A pet ball's motor is cut off by a sprung metal pin that moves out when the ball is opened. This part holds spring and pin on the circuit board and carries their signal into it.

- The pin's axis runs parallel to the board, 2.5 mm below its underside, and square to its edge. Distances are inward from that edge.
- Board: 1 mm thick, with two 1.7 mm holes 2.1 mm in and 2.8 mm to each side of the axis, and a 1.8 mm inspection hole on the axis, 1.8 mm in.
- Spring: 3.4 mm outside, seated 3.1 mm in; it pushes outward with 2 N.
- Pin stem: 2.6 mm, sliding. Its 3.4 mm end head must catch on a face 4.1 mm in.
- A housing rib stands 5.35 mm below the board.
- A fall of the ball puts 86 N sideways on the stem's guide.
- Yearly need: 200,000.

The part must conduct, take solder and guide a pin under 86 N, in a shape with a pocket, a bore and two pegs. Zinc die casting makes all of that in one shot, and tin over nickel lets the pegs be soldered.

The body is 8 mm wide and 4.1 mm long. It is 5.3 mm high, so the housing's rib backs it almost at once when the stem pushes it away from the board. A pocket 3.6 mm square and 3.1 mm deep takes the spring, and a 2.8 mm bore through the last millimetre guides the stem. There the load is 86 / (2.6 x 1) = 33 MPa, modest for zinc. Pocket and bore lie on one line, so a single slide forms both.

Two tapered pegs, 1.5 mm at the root, stand 0.8 mm through the board for the solder. A 1.8 mm cross hole lines up with the board's, and shows whether the spring sits on its seat.

The part in FreeCAD (millimetres):

```python
"""Pin block. The pin's axis is the y axis, pointing outward; the board's edge is at y = 23.5 and its underside at z = 2.5."""

import math

import FreeCAD as App
import Part
from FreeCAD import Vector

DRAFT = 1
PLAY = 0.2
STEM_D = 2.6
BLOCK_WIDTH, BLOCK_BOTTOM, BLOCK_FLOOR, BLOCK_BACK, POCKET = 8, 19.4, 20.4, -2.8, 3.6
BLOCK_PEGS, BLOCK_PEG_D, BLOCK_PEG_LENGTH, SIGHT_HOLE, SIGHT_D = [(-2.8, 21.4), (2.8, 21.4)], 1.5, 1.8, (0, 21.7), 1.8
BOARD_Z = 2.5
BOARD_TOP = 23.5


def tan(degrees):
    return math.tan(math.radians(degrees))


def strip(x0, x1, y0, y1, z):
    """A rectangular outline at height z."""
    corners = [Vector(x0, y0, z), Vector(x1, y0, z), Vector(x1, y1, z), Vector(x0, y1, z)]
    return Part.makePolygon(corners + corners[:1])


def along_axis(diameter, y0, y1, x=0, z=0):
    """A cylinder parallel to the pin's axis."""
    return Part.makeCylinder(diameter / 2, y1 - y0, Vector(x, y0, z), Vector(0, 1, 0))


def pocket_outline(size, y):
    """A square outline across the pin's axis."""
    h = size / 2
    corners = [Vector(-h, y, -h), Vector(h, y, -h), Vector(h, y, h), Vector(-h, y, h)]
    return Part.makePolygon(corners + corners[:1])


def block_pocket(beyond=0):
    """The spring's pocket and the stem's guide."""
    depth = BOARD_TOP + beyond - BLOCK_FLOOR
    floor = pocket_outline(POCKET, BLOCK_FLOOR)
    mouth = pocket_outline(POCKET + 2 * depth * tan(DRAFT), BLOCK_FLOOR + depth)
    pocket = Part.makeLoft([floor, mouth], True, True)
    return pocket.fuse(along_axis(STEM_D + PLAY, BLOCK_BOTTOM - 1, BLOCK_FLOOR))


def sight_hole():
    """A cross hole through the block, in line with one in the board, which shows the spring on its seat."""
    return Part.makeCylinder(SIGHT_D / 2, 10, Vector(*SIGHT_HOLE, -5))


def make_pin_block():
    inset = (BOARD_Z - BLOCK_BACK) * tan(DRAFT)
    front = strip(-BLOCK_WIDTH / 2, BLOCK_WIDTH / 2, BLOCK_BOTTOM, BOARD_TOP, BOARD_Z)
    back = strip(-BLOCK_WIDTH / 2 + inset, BLOCK_WIDTH / 2 - inset, BLOCK_BOTTOM + inset, BOARD_TOP - inset, BLOCK_BACK)
    block = Part.makeLoft([back, front], True, True)
    pegs = [
        Part.makeCone(BLOCK_PEG_D / 2, BLOCK_PEG_D / 2 - BLOCK_PEG_LENGTH * tan(2 * DRAFT), BLOCK_PEG_LENGTH, Vector(*at, BOARD_Z))
        for at in BLOCK_PEGS
    ]
    block = block.multiFuse(pegs).removeSplitter()
    return block.cut(block_pocket()).cut(sight_hole())


result = make_pin_block()
Part.show(result)
```
